A thin round sleeve guides a 25 kg canister as it drops from a drone. It is rolled from 1 mm sheet, 288 mm outside, and needs a stiffening hoop at its top and bottom edges so that it stays round when it is knocked or stood on the floor. Angles count from the sleeve's seam. A plastic spine covers the seam and fills the ring out to 20° each side. The sleeve has holes for 3 mm rivets at 54, 126, 234 and 306°, 13 mm above the hoop's lower edge. At the bottom, support shoes are riveted through hoop and sleeve at 7° each side of 90 and 270°, 6 mm above that edge. Top and bottom hoops should be the same part. Two sleeves fly on each aircraft: 400 hoops a year, outdoors.

Same hoop top and bottom means one blank with every hole in it, including the shoe holes that the upper hoop leaves empty. It is laser-cut flat from 1.5 mm 5052, which rolls without cracking, and then rolled to 288 mm inside.

At 26 mm high and 1.5 mm thick it makes the sleeve's edge two and a half times as thick as the sheet alone. The ends stop 21° each side of the seam, so they clear the spine by 1°, or about 2.5 mm.

Four 3.2 mm holes at mid-height fix it to the sleeve and four more, 6 mm above the edge, take the shoes. Eighteen slots of 24 by 4 mm run round the middle and take out about 8 % of the metal. They are placed to miss the rivets: the shoe holes pass below them with 3.4 mm between.

The part in FreeCAD (millimetres):

```python
"""Sleeve band."""

import FreeCAD as App
import Part
from FreeCAD import Vector

GUIDE_D = 286
GUIDE_T = 1
GUIDE_LOW = 92
GUIDE_TOP = 300
BAND_H, BAND_T, BAND_GAP = 26, 1.5, 42
BAND_RIVETS = (54, 126, 234, 306)
RIVET_HOLE = 3.2
BAND_SLOTS, BAND_SLOT = (28, 45, 63, 81, 99, 117, 135, 153, 171, 189, 207, 225, 243, 261, 279, 297, 315, 332), (24, 4)
GUIDE_R = GUIDE_D / 2 + GUIDE_T
BAR_Z = 307
SHOE_RIVET = 7
SHOE_RIVET_Z = 98
SIDES = (1, -1)


def round_guide(shape, angle):
    """A copy turned round the sleeve; the angle counts from the spine, which points to -y."""
    return shape.rotated(Vector(0, 0, 0), Vector(0, 0, 1), angle)


def rolled(inside, thickness, gap, low, high):
    """A rolled strip whose open seam of so many degrees faces -y."""
    section = Part.Face(Part.makePolygon([
        Vector(inside, 0, low),
        Vector(inside, 0, high),
        Vector(inside + thickness, 0, high),
        Vector(inside + thickness, 0, low),
        Vector(inside, 0, low),
    ]))
    strip = section.revolve(Vector(0, 0, 0), Vector(0, 0, 1), 360 - gap)
    return strip.rotated(Vector(0, 0, 0), Vector(0, 0, 1), gap / 2 - 90)


def slot(length, width, z):
    """A cutter for a slot with round ends, through the wall at the spine."""
    y = -GUIDE_R - 3
    r = width / 2
    x = length / 2 - r
    wire = Part.Wire([
        Part.LineSegment(Vector(-x, y, z - r), Vector(x, y, z - r)).toShape(),
        Part.Arc(Vector(x, y, z - r), Vector(x + r, y, z), Vector(x, y, z + r)).toShape(),
        Part.LineSegment(Vector(x, y, z + r), Vector(-x, y, z + r)).toShape(),
        Part.Arc(Vector(-x, y, z + r), Vector(-x - r, y, z), Vector(-x, y, z - r)).toShape(),
    ])
    return Part.Face(wire).extrude(Vector(0, 6, 0))


def hole(z):
    """A cutter for a rivet hole, through the wall at the spine."""
    return Part.makeCylinder(RIVET_HOLE / 2, 6, Vector(0, -GUIDE_R - 3, z), Vector(0, 1, 0))


SHOE_RIVETS = [(a + s * SHOE_RIVET, z) for a in (90, 270) for s in SIDES for z in (SHOE_RIVET_Z, BAR_Z)]
BAND_SHOE_RIVETS = [(a, z - GUIDE_LOW) for a, z in SHOE_RIVETS if z < GUIDE_TOP]

band = rolled(GUIDE_R, BAND_T, BAND_GAP, 0, BAND_H)
cutters = [round_guide(slot(*BAND_SLOT, BAND_H / 2), a) for a in BAND_SLOTS]
cutters += [round_guide(hole(BAND_H / 2), a) for a in BAND_RIVETS]
cutters += [round_guide(hole(z), a) for a, z in BAND_SHOE_RIVETS]
band = band.cut(cutters).removeSplitter()

result = band
Part.show(result)
```
